A walking robot's leg hangs from a fore-and-aft hip roll axis. Your part is its front hanger: it links a pin on that axis to the yoke below.

Datum: the roll axis and the part's rear face. The fixed pin is 16 mm and runs in a flanged bush, 18 mm outside and 12 long, with its collar at the rear. The yoke's top lies 125 mm below the axis. It has two 6.6 mm holes, 16 mm either side of centre and 6 mm forward of the datum face.

A leg guard bears on the front with M3 screws, ±14.5 mm at 55 below the axis and ±16.5 at 98 below. Stay inside its bore, 151 mm across, round a vertical axis 58 mm behind the datum face. A drive fills the space from 2 mm behind that face.

Peak hip torque puts 3.0 kN on the pin, 25° off the vertical when standing. It swings with every step. The yoke rolls on the pin from 34° inward to 90° outward, and the load doesn't turn with it: each degree outward adds one to those 25°. 100 a year.

The bush length sets the thickness at 12 mm, and the flat shape suits plate milled in two set-ups. I choose 7075 because the sideways part of the load bends a tall, narrow piece.

The eye has a 17 mm radius, 8 mm of metal round the bush. From there the sides spread to a foot 50 mm wide. Its front corners lie 74.3 mm from the guard's axis, inside the 75.5 mm allowed.

A tapered window takes weight out of the middle and leaves two ribs about 11 mm wide. The load's sideways share is 3.0 × sin 25° = 1.27 kN, half to each rib. Bending at the window's end is 630 N × 32 mm / 240 mm³ = 84 MPa. The pull along the rib adds about 30. These 114 MPa swing with every step, and this alloy's fatigue strength is about 160, which leaves a factor of 1.4, and less at the M3 holes. With the leg rolled 65° outward, all 3.0 kN comes sideways: 1500 N × 32 mm / 240 mm³ = 200 MPa, and about 47 from the pull. That is half the alloy's yield strength, so the ribs hold a single peak there, but not one at every step: they reach the fatigue strength at 13° outward already, with 123 MPa from bending and 37 from the pull. For full torque at every step beyond that, the window must go. The solid plate then bends at 3000 N × 107 mm / 4600 mm³ = 70 MPa, and sees about 150 at the M3 holes.

The foot stays solid for 18 mm below the window. Two M6 threads go 18 mm up into it, and end level with the window's lower end. The guard's M3 threads go through the ribs.

CAD program (CadQuery, mm):

```python
"""Hip cheek front. Its bush runs on the trunnion, so that the hip pitch torque can't tilt the hip roll bearing.
It is drawn lying down: x points up the robot, and z points forward from the rear face."""

import math
import cadquery as cq

HIP_TO_YAW = 138
PLATE = 12  # thickness of the link round the nose
TRUNNION_BUSH = 18
CHEEK_T = 12
CHEEK_SCREWS = (-16, 16)
CHEEK_TAP = 18  # depth of the cheeks' tapped holes


def outline(*corners):
    """A closed wire drawn anticlockwise round the round ends (u, v, radius)."""
    tangents = []
    for (px, py, r), (qx, qy, s) in zip(corners, corners[1:] + corners[:1]):
        dx, dy = qx - px, qy - py
        turn = math.atan2(dy, dx) - math.acos((r - s) / math.hypot(dx, dy))
        u, v = math.cos(turn), math.sin(turn)
        tangents.append(((px + u * r, py + v * r), (qx + u * s, qy + v * s)))
    wire = cq.Workplane("XY").moveTo(*tangents[0][0])
    for (_, end), (onward, _) in zip(tangents, tangents[1:] + tangents[:1]):
        wire = wire.lineTo(*end).tangentArcPoint(onward, relative=False)
    return wire.close()


CHEEK_HIGH = HIP_TO_YAW - 1 - PLATE
HIP_COVER_SCREWS = [(s * x, z) for s in (-1, 1) for x, z in ((14.5, -55), (16.5, -98))]  # from the hip

t = CHEEK_T
window = outline((-32, 0, 8), (-96, 0, 11)).extrude(t)
taps = (
    cq.Workplane("YZ", origin=(-CHEEK_HIGH, 0, t / 2))
    .pushPoints([(y, 0) for y in CHEEK_SCREWS])
    .circle(6 / 2)
    .extrude(CHEEK_TAP)
)

result = (
    outline((0, 0, 17), (1 - CHEEK_HIGH, 24, 1), (1 - CHEEK_HIGH, -24, 1))
    .extrude(t)
    .cut(window)
    .cut(taps)
    .faces(">Z")
    .workplane(origin=(0, 0, t))
    .hole(TRUNNION_BUSH)
    .faces(">Z")
    .workplane(origin=(0, 0, t))
    .pushPoints([(z, x) for x, z in HIP_COVER_SCREWS])
    .hole(3)
)
```
